Air must enter a rigid water jug while its tap runs. The jug's cap has a 4 mm vent hole for this, and the part wanted here closes it.
- The cap's top is 2 mm thick. A second hole, 5 mm across and countersunk to 6 mm on top, lies 17 mm from the vent and is there to hold the part.
- Fingers open and close the vent without tools, and wet hands must find an edge to lift.
- Once open, it must stay open by itself while water is drawn.
- It must never come loose in use, yet be fitted by hand from above.
- Closed, it holds 0.1 bar, which is only about 0.13 N on the hole.
- It touches drinking water. 100,000 a year.

One piece of silicone can be plug, strap and anchor together. It is compression moulded, parted under the strap, and its mushroom head strips from the mould.

The bung is 4.5 mm across in the 4 mm hole and seals by that interference; its end tapers as a lead-in. Above it a 19 mm flap stands 1 mm off the cap, room for a fingernail. The strap is 5 mm wide and 1.5 mm thick, so it bends easily.

The anchor's stalk, 5.4 mm, fills the 5 mm hole. Below it a 6.5 mm head tapers into a 4 mm tail. The tail is passed through the hole and pulled until the head pops out underneath; I estimate 12 N soaped and 26 N dry, still to be tested. The round stalk also turns in its hole, so the lifted plug can be swung aside and doesn't spring back into the vent.

CAD program (CadQuery, mm):

```python
"""Vent plug, as fitted: x is measured from the cap's axis, z from the underside of the cap's top."""

import cadquery as cq

CAP_T = 2
VENT_X, FLAP_D, FLAP_T, FLAP_Z, ANCHOR_X, ANCHOR_R, ANCHOR_TOP = 32, 19, 1.5, 3, 15, 4.5, 6.3
VENT_D, ANCHOR_D, ANCHOR_HEAD_R, ANCHOR_TAIL, TAIL_R = 4, 5, 3.25, 13, 2


def turned(x, *points):
    """A solid of revolution about the vertical axis at x, through points (radius, height)."""
    return cq.Workplane("XZ", origin=(x, 0, 0)).polyline(points).close().revolve(360, (0, 0, 0), (0, 1, 0))


stalk, bung = ANCHOR_D / 2 + 0.2, VENT_D / 2 + 0.25

# knob; its mushroom head is pulled through the cap's top by the tail
knob = (
    turned(ANCHOR_X, (0, -ANCHOR_TAIL), (TAIL_R - 0.4, -ANCHOR_TAIL), (TAIL_R, -5), (ANCHOR_HEAD_R, -1.5), (ANCHOR_HEAD_R, 0), (stalk, 0),
           (stalk, CAP_T), (ANCHOR_R, CAP_T), (ANCHOR_R - 0.2, ANCHOR_TOP), (0, ANCHOR_TOP))
    .faces("<Z").edges().fillet(0.8)
    .faces(">Z").edges().fillet(1.5)
)

flap = cq.Workplane("XY", origin=(VENT_X, 0, FLAP_Z)).circle(FLAP_D / 2).extrude(FLAP_T)
strap = cq.Workplane("XY", origin=(ANCHOR_X, 0, FLAP_Z)).box(VENT_X - ANCHOR_X, 5, FLAP_T, centered=(False, True, False))

# bung, under a collar that leaves room for a fingernail
stopper = turned(VENT_X, (0, -1.2), (bung - 0.7, -1.2), (bung, 0), (bung, CAP_T), (4, CAP_T), (4.5, FLAP_Z), (0, FLAP_Z))

result = knob.union(flap.union(strap)).union(stopper)
```
